- Joins a ball launcher's head to its turret. It tilts between two ears, the head rolls on it, and 40 to 40.6 mm balls run through it.
- Datum: tilt pivot, y forward along the barrel, x right.
- Ears: inner faces x = ±27.1, outer ±29.7, 6.2 mm pivot holes, with a 2.9 mm tapping screw into each trunnion. Tilt −20° to +30°. On the left an M4 clamp stud at y = −12, needing a 4 mm insert.
- Stop lugs lie inside the ears, 23.3 mm or more from the middle, and meet flanks running from z = ±11 at y = 8.3 to ±6 at y = −17.
- The turret's ball floor ends at y = −8.
- Head, in two halves: bore 46.4 mm from y = 9, widening to 50.6 mm at y = 24; a rib at y = 32.5 to 34.1 has a 46.4 mm bore again and bears on the tube's front. Rolls 90° each way, against a lug in each half with its top at z = −2.5.
- Spring plunger in the head: 4 mm ball at y = 16.4, a click every 45°.
- Head 0.45 kg, clamp 190 N.
- 20,000 yearly.

Small trunnions, screws and a hand that twists the head ask for a tough plastic, so this is moulded polycarbonate. It is a tube, 46 mm outside and 42 mm inside at its narrowest, opening slightly toward both ends for the cores.

The head's halves close round the tube between a collar, whose front is at y = 8.8, and a 50 mm flange at y = 24. They can roll but not slide off. Five notches, 0.4 mm deep, take the plunger's ball, and a lug on top of the tube ends the roll.

Two cheeks run back beside the ball way. Each has a 6 mm trunnion with a 2.3 mm pilot, and their sloping flanks meet the ears' stops. The left one has the hole for the insert. Their inner faces lean, so that a core can draw.

Tilting opens a step between turret and tube. Two lips at the bottom reach back to y = −2 and take the ball over, close to the pivot, where the step is smallest.

CAD program (build123d, mm):

```python
"""Carrier."""

import math
from build123d import *

DRAFT = 1
BIG_PILOT = 2.3
JOURNAL_BORE = 42
EAR_IN = 27.1
EAR_OUT = 29.7
TRUNNION_D, KNOB_Y = 6, -12
LIP_END = -2
LIP_ANGLES = (18, 42)
CHEEK_ROOT = (8.3, 11)
CHEEK_TAIL = (-17, 6)
SPIGOT_R, SPIGOT_START, SPIGOT_END, ROLL_PLAY = 23, 3, 35.5, 0.2
HEAD_WALL = 2.2
SLEEVE_Y = 9
BARREL_Y = 24
BARREL_R = 27.5
DETENT_Y, DETENT_BALL, DETENT_DEPTH, DETENT_STEP = 16.4, 4, 0.4, 45
DETENT_Z = SPIGOT_R - DETENT_DEPTH + DETENT_BALL / 2


def polar(r, angle, centre=(0, 0)):
    return (centre[0] + r * math.cos(math.radians(angle)), centre[1] + r * math.sin(math.radians(angle)))


def slope(angle):
    return math.tan(math.radians(angle))


def turns(points, closed):
    """Each corner with its radius, and the directions in and out of it."""
    spots = [Vector(*p[:2]) for p in points]
    for k, p in enumerate(points):
        into, out = (spots[k] - spots[k - 1]).normalized(), (spots[(k + 1) % len(spots)] - spots[k]).normalized()
        if not closed:
            into, out = (out if k == 0 else into), (into if k == len(spots) - 1 else out)
        yield spots[k], p[2] if len(p) > 2 else 0, into, out


def outline(points):
    """A sketch through corners (x, y) or (x, y, radius)."""
    arcs = []
    for spot, radius, into, out in turns(points, True):
        reach = radius * slope(abs(into.get_angle(out)) / 2)
        arcs.append((spot - into * reach, spot + out * reach, into))
    with BuildSketch() as sketch:
        with BuildLine():
            for k, (start, end, into) in enumerate(arcs):
                if (start - arcs[k - 1][1]).length > 1e-5:
                    Line(arcs[k - 1][1], start)
                if (end - start).length > 1e-5:
                    TangentArc(start, end, tangent=into)
        make_face()
    return sketch.sketch


def block(x0, y0, x1, y1, radius=0):
    return outline([(x0, y0, radius), (x1, y0, radius), (x1, y1, radius), (x0, y1, radius)])


def discs(d, *centres):
    with BuildSketch() as sketch:
        with Locations(*(centres or [(0, 0)])):
            Circle(d / 2)
    return sketch.sketch


def sector(inner, outer, start, end, centre=(0, 0)):
    with BuildSketch() as sketch:
        with BuildLine():
            for r in (inner, outer):
                CenterArc(centre, r, start, end - start)
            for angle in (start, end):
                Line(polar(inner, angle, centre), polar(outer, angle, centre))
        make_face()
    return sketch.sketch


def level(z):
    return Plane.XY.offset(z)


def across(x):
    """Sketches on it are drawn in y and z."""
    return Plane.YZ.offset(x)


def facing(y):
    """Sketches on it are drawn in x and z; a positive amount goes toward -y."""
    return Plane.XZ.offset(-y)


def drawn(plane, sketch, amount, angle=0):
    """The sketch extruded from the plane with draft: it narrows on its way, or widens if the angle is negative."""
    way, solids = plane.z_dir * math.copysign(1, amount), []
    for face in (plane * sketch).faces():
        solid = Solid.extrude(face, way * abs(amount))
        if angle:
            sides = [f for f in solid.faces() if abs(f.normal_at().dot(way)) < 0.5]
            solid = solid.draft(sides, Plane(plane.origin, z_dir=way), angle)
        solids.append(solid)
    return Part(solids)


def pad(plane, sketch, amount, angle=0, within=None):
    """Adds a drafted extrusion to the part, trimmed to the body that it stands in."""
    feature = drawn(plane, sketch, amount, angle)
    add(feature if within is None else (feature & within))


def pocket(plane, sketch, amount, angle=0):
    add(drawn(plane, sketch, amount, angle), mode=Mode.SUBTRACT)


def turned(points, axis=Axis.Z):
    """A body of revolution from corners (radius, place along the axis), about Z or Y."""
    with BuildPart() as part:
        revolve((Plane.XZ if axis == Axis.Z else Plane.XY) * outline(points), axis)
    return part.part


def bore(plane, centres, d, depth, lead=0.3):
    """Holes with a lead-in chamfer; a positive depth goes along the plane's normal."""
    way = math.copysign(1, depth)
    hole = turned([(0, 0), (d / 2 + lead, 0), (d / 2, way * lead), (d / 2, depth), (0, depth)])
    add([plane * Pos(*centre) * hole for centre in centres], mode=Mode.SUBTRACT)


r, clear, flange, collar = SPIGOT_R, JOURNAL_BORE / 2, BARREL_R - HEAD_WALL - 0.3, SLEEVE_Y - ROLL_PLAY
(root, high), (tail, low) = CHEEK_ROOT, CHEEK_TAIL
cheek = [(root, -high), (root + 0.2, 0), (root, high), (tail, low, 3), (tail - 0.2, 0), (tail, -low, 3)]
with BuildPart() as carrier:
    add(turned([(clear + 0.9, SPIGOT_START), (r, SPIGOT_START), (r, collar - 2.4), (EAR_IN - 0.6, collar - 2.15), (EAR_IN - 0.6, collar - 0.25), (r, collar), (r, BARREL_Y + 0.1), (flange, BARREL_Y + 0.25), (flange, BARREL_Y + 2.2), (r, BARREL_Y + 2.4),
                (r, SPIGOT_END - 0.5), (r - 0.5, SPIGOT_END), (clear + 0.3, SPIGOT_END), (clear, SLEEVE_Y), (clear + 0.1, SPIGOT_START + 1.6)], Axis.Y))
    for s in (-1, 1):
        pad(across(s * (EAR_IN - 0.1)), outline(cheek), -s * 4.4, -DRAFT)
        pad(across(s * (EAR_IN - 0.1)), discs(TRUNNION_D), s * (EAR_OUT - EAR_IN + 0.1))
        bore(across(s * EAR_OUT), [(0, 0)], BIG_PILOT, -s * 7.2)
    # The cheeks' inner faces lean out for their core
    pocket(level(-15), outline([(-22.5, SPIGOT_START + 3), (-23.1, KNOB_Y - 6), (23.1, KNOB_Y - 6), (22.5, SPIGOT_START + 3)]) - block(-30, SPIGOT_START, 30, 10), 30)
    pocket(across(0.1 - EAR_IN), discs(5, (KNOB_Y, 0)), 5)
    # Two lips reach back toward the turret's ball floor, so that a ball climbs 35 degrees at most at either end of the tilt
    for start in (270 - LIP_ANGLES[1], 270 + LIP_ANGLES[0]):
        pad(facing(SPIGOT_START + 1.6), sector(clear + 0.1, r - 0.1, start, start + LIP_ANGLES[1] - LIP_ANGLES[0]), SPIGOT_START + 1.6 - LIP_END, DRAFT)
    # Stop lug and detent notches of the roll
    pad(level(r - 1), block(-2.5, BARREL_Y + 1, 2.5, BARREL_Y + 7.9), flange - r + 0.85)
    for angle in range(0, 181, DETENT_STEP):
        pocket(facing(DETENT_Y + 3), discs(DETENT_BALL + 0.4, polar(DETENT_Z + 0.2, angle)), 6)

result = carrier.part
```
